A hose reel's case splits level through the axle into an upper and a lower half. Design the half. Datum: axle centre; x rearward, y up, z along the axle.

- Clear a turning drum 340 mm across and 193 mm wide.
- Hold a side plate at each end by a 21° twist. Its skirt is 246 mm inside. Its lugs sit in pairs, 8.5° either side of 0, 90, 180 and 270°, at radius 117.5 to 125, outer faces at z = ±110.5. Four stops on the plate, 116 to 122 mm out as measured along the 0, 90, 180 and 270° lines, end the twist with their faces 23 mm short of those lines. One plate brings 7.3 Nm.
- Take each plate's 2.9 mm locking screw: upper half at 130°, z = −109; lower half at 230°, z = +109.
- Upper half: a 146 × 40 mm hose mouth, corners R9, centred at x −167.5, y 156.8, leaning back 14°; handle screws (4.8 mm) at x ±49, y 218.
- Swing on an upright 16 mm pin at x 252; keep y ±75 free there for the bracket.
- Carry 13.3 kg and a 400 N tug at the mouth.
- 8,000 halves a year.

One PP injection moulding serves as both halves: turned over, it meets itself. Each half has six clearance holes and six screw bosses along the joint, and two pins with two matching holes. The price is an unused mouth and handle opening underneath.

Walls are 3 mm. Five hollow ribs, 12 mm high, stiffen the rim without thick sections. Vents and mouth are formed where cavity and core meet; only the edge-screw hole is drilled.

Four lips, 46 mm wide, hold each side plate; the two at the joint are shared between the halves. Their undersides lie at z = 110.7, so the plate's lugs pass with 0.2 mm to spare. The 7.3 Nm puts 7.3 / (4 × 0.119) = 15 N on each lip's end.

The bracket pin runs in a 33 mm long sleeve. The weight and a tug that slants downward put up to about 1,150 N on the upper lug. The lug's two side walls, 43 mm high, then see 1,150 / (2 × 3 × 43) = 4.5 MPa.

The model, in CadQuery:

```python
"""Casing half. The lower half is the same moulding, turned over: screws pass through the flange on one side and bite on the other."""

from math import cos, radians, sin, tan
import cadquery as cq

WALL = 3
CASE_R, GROOVE_R, SHOULDER_R, CREASE_R = 218, 206, 212, 177
SHOULDER_Z, CREASE_Z, SIDE_Z = 85, 100, 105.5
RIB_PITCH, RIB_CREST, RIB_FOOT = 37, 9, 17
GROOVES = [k * RIB_PITCH for k in (-1.5, -0.5, 0.5, 1.5)]
VENT_W, VENTS = 15, [(154, 175), (104, 113), (42, 68)]  # from and to, degrees
SNOUT_X, SNOUT_Y, SNOUT_Z, SNOUT_LEAN = -161, 183, 82.5, 14
MOUTH_W, MOUTH_H, MOUTH_R, MOUTH_DROP = 146, 40, 9, 27
FLANGE = [(131, 100), (131, 113), (179, 109), (212, 96), (220, 86)]
JOINT_SCREWS = [(way * x, z) for way in (-1, 1) for x, z in ((139, 107.5), (184, 101.5))] + [(-213, GROOVES[2]), (213, GROOVES[3])]
PILOT_L = 10.5
JOINT_PINS, JOINT_PIN = [(-160, 106), (160, 106)], 3  # they line the halves up
COLLAR_R, COLLAR_Z, LIP_R, LIP_Z, LIP_W = 114, 113.5, 122.5, 110.7, 46  # twist fit
LOCK_ANGLE = 230
LOCK_R = 122.8
LOCK_Z = 109
LUG_X, LUG_R, LUG_TOP, LUG_BOTTOM = 252, 25, 118, 75  # rear lugs
BRACKET_PIN = 16  # upright pin of the wall bracket, a separate fitting
HAND_W, HAND_L = 52, 76  # finger opening under the handle
HANDLE_SCREW_X = 49
HANDLE_SEAT = CASE_R
PLATE_Z = 117
SNOUT = cq.Plane(origin=(SNOUT_X, SNOUT_Y, 0), xDir=(0, 0, 1), normal=(-cos(radians(SNOUT_LEAN)), sin(radians(SNOUT_LEAN)), 0))


def polar(r, angle):
    return r * cos(radians(angle)), r * sin(radians(angle))


def turned(points, start=0, arc=360):
    """Revolves an outline of (radius, z) about the z axis."""
    solid = cq.Workplane("XZ").polyline(points).close().revolve(arc, (0, 0, 0), (0, 1, 0))
    return solid.rotate((0, 0, 0), (0, 0, 1), start) if start else solid


def upright(spots, points):
    """Revolves an outline of (radius, y) about an upright axis at each (x, z)."""
    boss = cq.Workplane("XY").polyline(points).close().revolve(360, (0, 0, 0), (0, 1, 0)).val()
    return cq.Workplane(obj=cq.Compound.makeCompound([boss.moved(cq.Location((x, 0, z))) for x, z in spots]))


def post(spots, d, y0, y1, draft=0.6):
    """Round upright bosses or cored holes, d across at y0, that narrow toward y1."""
    return upright(spots, [(0, y0), (d / 2, y0), (d / 2 - abs(y1 - y0) * tan(radians(draft)), y1), (0, y1)])


def lofted(sides):
    """Straight-sided solid between two outlines."""
    return cq.Workplane(obj=cq.Solid.makeLoft([cq.Wire.makePolygon(side, close=True) for side in sides], True))


def rounded(w, h, r):
    return cq.Sketch().rect(w, h).vertices().fillet(r)


def oblong(x0, x1, y0, y1):
    return [(x0, y0), (x1, y0), (x1, y1), (x0, y1)]


def casing_body(inset=0):
    """Ribbed ring, snout and rear lug, `inset` under the casing's outer face."""
    half = [(COLLAR_R - 8, SIDE_Z), (COLLAR_R + WALL, SIDE_Z), (CREASE_R, CREASE_Z), (SHOULDER_R, SHOULDER_Z), (SHOULDER_R, SHOULDER_Z - 3.5)]
    for k in (2, 1, 0):
        half += [(r, k * RIB_PITCH + w / 2) for r, w in ((GROOVE_R, RIB_FOOT), (CASE_R, RIB_CREST), (CASE_R, -RIB_CREST), (GROOVE_R, -RIB_FOOT))]
    half = half[:5] + half[6:-2]
    outline = half + [(r, -z) for r, z in reversed(half)]
    if inset:
        section = cq.Workplane("XZ").polyline(outline).close().offset2D(-inset, "intersection")
    else:
        section = cq.Workplane("XZ").placeSketch(cq.Sketch().polygon(outline + outline[:1]).vertices(">X").fillet(3))
    ring = section.revolve(360, (0, 0, 0), (0, 1, 0))

    ends = []
    for drop in (0, 100):
        x, z = SNOUT_X + inset / cos(radians(SNOUT_LEAN)) - (drop + inset) * tan(radians(SNOUT_LEAN)), SNOUT_Z - inset + drop * tan(radians(1))
        length = -x - 75 - drop / 2
        ends.append(rounded(length, 2 * z, 4.5 - inset).moved(cq.Location((x + length / 2, 0, drop))))
    snout = cq.Workplane("XZ", origin=(0, SNOUT_Y - inset, 0)).placeSketch(*ends).loft(ruled=True)

    lug = (
        cq.Workplane("XZ", origin=(LUG_X - 45, LUG_TOP - inset, 0))
        .slot2D(90 + 2 * (LUG_R - inset), 2 * (LUG_R - inset))
        .extrude(LUG_TOP + 5, taper=-0.8)
    )
    return ring.union(snout).union(lug)


def lug_notch():
    """Outline of the room under the rear lug."""
    return [(CASE_R + 4, -10), (CASE_R + 6, LUG_BOTTOM), (350, LUG_BOTTOM), (350, -10)]


def collar():
    """Seat of a side plate, with the lips of its twist fit; the two at the joint taper into lead-ins."""
    lips = cq.Workplane("XY")
    for y0, y1, x in ((0, LIP_W / 2, CASE_R), (COLLAR_R - 4, LIP_R + 1, LIP_W / 2)):
        lean = (y1 - y0) * tan(radians(0.7))
        sides = [[(way * x, y0, LIP_Z), (way * (x - lean), y1, LIP_Z + lean), (way * (x - lean), y1, COLLAR_Z - lean), (way * x, y0, COLLAR_Z)] for way in (1, -1)]
        lips = lips.union(lofted(sides))
    seat = turned([(COLLAR_R - 1, SIDE_Z - 1.5), (COLLAR_R + WALL, SIDE_Z - 1.5), (COLLAR_R + WALL, COLLAR_Z - 0.8), (COLLAR_R - 1, COLLAR_Z + 0.2)], arc=180)
    return lips.intersect(turned(oblong(COLLAR_R + 1, LIP_R, SIDE_Z, PLATE_Z))).union(seat)


def lock_block(outer, low, width):
    """The bulge in the collar that takes the side plate's edge screw, or the slit that cores it."""
    x = polar(COLLAR_R + 4, LOCK_ANGLE)[0]
    sides = (
        cq.Workplane("XY")
        .polyline([(x - width / 2, -110), (x + width / 2, -110), (x + width / 2 + 0.7, -70), (x - width / 2 - 0.7, -70)])
        .close()
        .extrude(PLATE_Z)
    )
    block = turned([(COLLAR_R - 1, low), (outer, low), (outer, COLLAR_Z - 1.2), (COLLAR_R - 1, COLLAR_Z + 0.2)]).intersect(sides)
    return block.rotate((0, 0, 0), (1, 0, 0), 180)


def lock_hollow():
    return lock_block(LOCK_R - WALL, SIDE_Z - 1, 1.8).translate((0, 0, -WALL / 2))


def vents():
    return [turned(oblong(GROOVE_R - 6, GROOVE_R + 1, z - VENT_W / 2, z + VENT_W / 2), a, b - a) for a, b in VENTS for z in GROOVES]


def edge_screw(r):
    """Radial place of the screw that locks a side plate."""
    return cq.Plane(origin=(*polar(r, -LOCK_ANGLE), -LOCK_Z), xDir=(0, 0, 1), normal=(*polar(1, -LOCK_ANGLE), 0))


edge_hole = True

pilots, handle = [(x, -z) for x, z in JOINT_SCREWS], [(-HANDLE_SCREW_X, 0), (HANDLE_SCREW_X, 0)]
flange = cq.Workplane("XZ").polyline(FLANGE + [(x, -z) for x, z in reversed(FLANGE)]).close().extrude(-WALL)
seat = collar()

p = (
    casing_body()
    .union(flange)
    .union(flange.rotate((0, 0, 0), (0, 1, 0), 180))
    .union(post(pilots, 9.6, 0, PILOT_L))
    .intersect(cq.Workplane("XY").box(600, 300, 300, centered=(True, False, True)))
    .cut(casing_body(WALL))
    .union(seat)
    .union(seat.rotate((0, 0, 0), (0, 1, 0), 180))
    .union(lock_block(LOCK_R, SIDE_Z - 1.5, 12))
    .cut(lock_hollow())
    .cut(cq.Workplane("XY").circle(COLLAR_R).extrude(PLATE_Z, both=True))
)
if edge_hole:
    p = p.cut(cq.Workplane(edge_screw(COLLAR_R - 2)).circle(2.3 / 2).extrude(LOCK_R + 1 - (COLLAR_R - 2)))

# rear lug: a bulkhead shuts the case, and a sleeve takes the bracket's pin
x, z = FLANGE[-1][0] - 2, LUG_R - 1.2
bulkhead = lofted([[(x - 2.2, 0, way * (z + 1.6)), (x, 0, way * (z + 1.6)), (x + 1.05, LUG_TOP - 1, way * z), (x - 3.25, LUG_TOP - 1, way * z)] for way in (1, -1)])
p = (
    p.union(bulkhead)
    .cut(cq.Workplane("XY").polyline(lug_notch()).close().extrude(50, both=True))
    .union(post([(LUG_X, 0)], BRACKET_PIN + 7.9, LUG_TOP - 1, LUG_BOTTOM + 10))
    .cut(post([(LUG_X, 0)], BRACKET_PIN + 1.4, LUG_BOTTOM, LUG_TOP + 1))
)

# mouth, vents and finger opening
p = p.cut(
    cq.Workplane(SNOUT)
    .workplane(offset=1)
    .center(0, -MOUTH_DROP)
    .placeSketch(rounded(MOUTH_W, MOUTH_H, MOUTH_R))
    .extrude(-WALL - 1.2)
)
for vent in vents():
    p = p.cut(vent)
p = p.cut(cq.Workplane("XZ", origin=(0, CASE_R + 1, 0)).placeSketch(rounded(HAND_L, HAND_W, 6)).extrude(25, taper=1))

p = (
    p.union(upright(handle, [(0, HANDLE_SEAT - 17), (4.9, HANDLE_SEAT - 17), (5.1, HANDLE_SEAT - 8), (5, HANDLE_SEAT), (0, HANDLE_SEAT)]))
    .cut(post(handle, 3.9, HANDLE_SEAT, HANDLE_SEAT - 18))
    .cut(post(JOINT_SCREWS, 3.2, -1, WALL + 1, draft=0))
    .cut(post(pilots, 2.45, PILOT_L, 0))
    .union(post(JOINT_PINS, JOINT_PIN, 0, 0.5 - WALL, draft=3))
    .cut(post([(x, -z) for x, z in JOINT_PINS], JOINT_PIN + 0.3, -1, WALL + 1, draft=0))
)

result = p
```
